- Seals a gas tower's foot in the floor of a wafer pod; two a pod, 60,000 a year.
- Datum: the floor's inner face, on the hole's axis.
- Hole in the floor: 14.0 mm across at the datum, widening to 14.2 mm at 8 mm below.
- Tower spigot: 10.4 mm across, down to 8 mm below the floor, with a 1 mm lead. Above it a collar 14 mm across comes to rest 1.5 mm over the floor.
- The tower is plugged in leaning by 2° and then pressed upright.
- Nitrogen at up to 30 mbar; washing at 60 °C and drying at 70 °C. It must shed nothing onto wafers.

At 30 mbar the gas pushes on the 14 mm hole with only 0.5 N, so squeeze alone can hold the seal. It is a bush of FKM, a clean rubber that stands the washing.

The free wall is 2.15 mm: 14.5 mm outside, 10.2 mm inside. Between spigot and hole there is 1.8 mm at the floor, so the rubber is squeezed by 16%; at the wide lower end it is still 12%. That also lets the tower lean while it is plugged in.

A flange 16.5 mm across and 1.5 mm thick lies on the floor. It keeps the bush from being pushed through, and the tower's collar rests on it. The lowest millimetre tapers to 13.5 mm, so the bush finds the hole. The mould parts under the flange, so no parting line crosses the squeezed faces.

The part in OpenSCAD (millimetres):

```openscad
// Tower seal.

$fn = 96;

PORT_D = 14;
SPIGOT_D = 10.4;
SEAL_H = 8;
SEAL_LIP = 1.5;

// A section (r, z) revolved about Z.
module turned(points) {
    rotate_extrude() polygon(points);
}

module tower_seal() {
    r = PORT_D / 2 + 0.25;
    bore = SPIGOT_D / 2 - 0.1;
    turned([
        [bore, -SEAL_H],
        [r - 0.5, -SEAL_H],
        [r, 1 - SEAL_H],
        [r, 0],
        [r + 1, 0],
        [r + 1, SEAL_LIP],
        [bore, SEAL_LIP]
    ]);
}

tower_seal();
```
